Design the lid of a small box that rides on a robot arm's elbow and houses a vacuum ejector and its wiring. The box's tray has a floor and two closed ends; both long sides are open, and so is the top but for a 14 mm lip at each end. It is 167 mm long, 51.9 mm wide and 51.5 mm high. On top, M3 nuts lie on its centre line, 8.5 and 158.5 mm from the rear end.

The lid also carries a 35 g vacuum switch, 30 mm square and 10.5 mm deep with its keys, outside on the right. Its middle is 116 mm from the rear and 24 mm above the tray's underside. A 9 mm port goes inward there, and two M3 threads lie 10 mm behind and below, and 10 mm ahead and above.

The elbow folds through a slot reaching 41 mm to the right and 31 mm to the left of the box's middle, switch included. Fingers and offcuts must stay out. Fitters lift the lid for service. Yearly need: 2,000.

One sheet bent down along both sides covers everything the tray leaves open, without a weld. I use 1.52 mm DC01, laser-cut with all its holes, bent with a 1.5 mm inside radius, and painted.

The lid is 167 mm long, 53 mm high and 58 mm wide. With the switch it reaches 39.5 mm to the right and 29 to the left, which leaves 1.5 and 2 mm in the slot.

Its top rests on the tray, held by two M3 screws through 3.4 mm holes. The right side has a 10 mm hole for the switch's port and two 3.4 mm holes for screws from inside, so that the switch lifts off with the lid.

The sides hang 1.5 mm clear of the tray's floor and ends. Bare, that gap keeps out fingers and thick offcuts, but offcuts thinner than 1.5 mm slip in. So I have a self-adhesive strip of soft open-cell foam, 3 mm thick and 6 mm wide, stuck inside each side after painting, along the lower edge and up both ends to the top. The tray's edges squeeze it to half. A side bent 1° too far open hangs 0.9 mm farther out at its lower edge, and the foam still fills that gap of 2.4 mm. It keeps thin offcuts out and lets the ejector's air through, but it doesn't stop all fine dust.

The part in build123d (millimetres):

```python
"""Box lid. The origin lies on the box's middle line, 35 mm ahead of the rear end and level with the tray's underside; x points ahead, y to the left and z up."""

from build123d import *

CLEAR = {3: 3.4, 4: 4.5, 5: 5.5, 6: 6.6, 8: 9, 10: 11, 12: 13.5}
THIN = 1.52
BOX_X = (-35, 132)
BOX_HALF = 29
BOX_H = 53
GAUGE_PORT = 10
BOX_SCREWS = [(BOX_X[0] + 8.5, 0), (BOX_X[1] - 8.5, 0)]
GAUGE_AT = (81, 24)
GAUGE_HOLES = [(-10, -10), (10, 10)]


def spots(way, level, points=((0, 0),)):
    """Places on the face at that level, with z out of the face."""
    sign, axis = (1 if way[0] == "+" else -1), way[1]
    normal = Vector(*(sign * (axis == a) for a in "XYZ"))
    return [Plane({"X": (level, u, v), "Y": (u, level, v), "Z": (u, v, level)}[axis], x_dir=(0, 1, 0) if axis == "X" else (1, 0, 0), z_dir=normal).location for u, v in points]


def moved(points, by):
    return [(u + by[0], v + by[1]) for u, v in points]


def rods(way, low, high, d, points=((0, 0),)):
    """Cylinders between two levels, here to cut the holes."""
    return [place * Solid.make_cylinder(d / 2, high - low) for place in spots("+" + way, low, points)]


# After painting, a foam strip 3 thick and 6 wide is stuck inside each side, along the lower edge and up both ends; it isn't drawn.
with BuildPart() as lid:
    with BuildSketch(Plane.YZ.offset(BOX_X[0])):
        RectangleRounded(2 * BOX_HALF, 2 * BOX_H, 2 * THIN)
        RectangleRounded(2 * (BOX_HALF - THIN), 2 * (BOX_H - THIN), THIN, mode=Mode.SUBTRACT)
        Rectangle(4 * BOX_HALF, 2 * BOX_H, align=(Align.CENTER, Align.MAX), mode=Mode.SUBTRACT)
    extrude(amount=BOX_X[1] - BOX_X[0])
    add(rods("Z", 0, BOX_H, CLEAR[3], BOX_SCREWS) + rods("Y", -BOX_HALF, 0, GAUGE_PORT, [GAUGE_AT]) + rods("Y", -BOX_HALF, 0, CLEAR[3], moved(GAUGE_HOLES, GAUGE_AT)), mode=Mode.SUBTRACT)

result = lid.part
```
